- Closes the underside of a padded stool seat, hiding the raw board and the cut edge of the seat's covering.
- Datum: the seat's centre. The finished seat is 290 mm across, and its covering is turned under as a flat hem from 125 mm radius outward. The hem is fastened by staples at 131 mm radius, which should also be hidden.
- Four M6 screws at 50 mm radius, 90° apart, pass through into the board. A metal mount clamps against this area.
- Four 8 mm air vents at 85 mm radius, midway between the screws, must keep working when someone sits down.
- No load beyond the clamping. It should not show from the side.
- 50,000 a year, as cheap as possible.

The cover has to hide things and still pass air, so I use thin black nonwoven cloth, 0.5 mm thick. It breathes over its whole area, and the vents therefore need no openings of their own.

It is a flat disc, 280 mm across. That covers the hem's cut edge with 15 mm of overlap and hides the hem staples. It stops 5 mm short of the seat's outline, so no edge shows from the side. The overlap leaves room for a ring of staples near the rim.

Four 8 mm holes match the mount's screws with 1 mm of clearance all round, so the cloth does not wind up on a turning thread. The mount then clamps the middle.

A steel-rule die cuts outline and holes in one stroke. The cloth does not need a sewn edge.

The part in FreeCAD (millimetres):

```python
"""Dust cover."""

import math

import FreeCAD as App
import Part
from FreeCAD import Vector

SCREWS = 4
SCREW_R = 50
DUST_D, DUST_T = 280, 0.5
BOARD_HOLE = 8  # clears the mount's M6 screws

cover = Part.makeCylinder(DUST_D / 2, DUST_T)

holes = []
for i in range(SCREWS):
    angle = 2 * math.pi * i / SCREWS
    pos = Vector(SCREW_R * math.cos(angle), SCREW_R * math.sin(angle), -1)
    holes.append(Part.makeCylinder(BOARD_HOLE / 2, DUST_T + 2, pos))

cover = cover.cut(holes)

result = cover
Part.show(result)
```
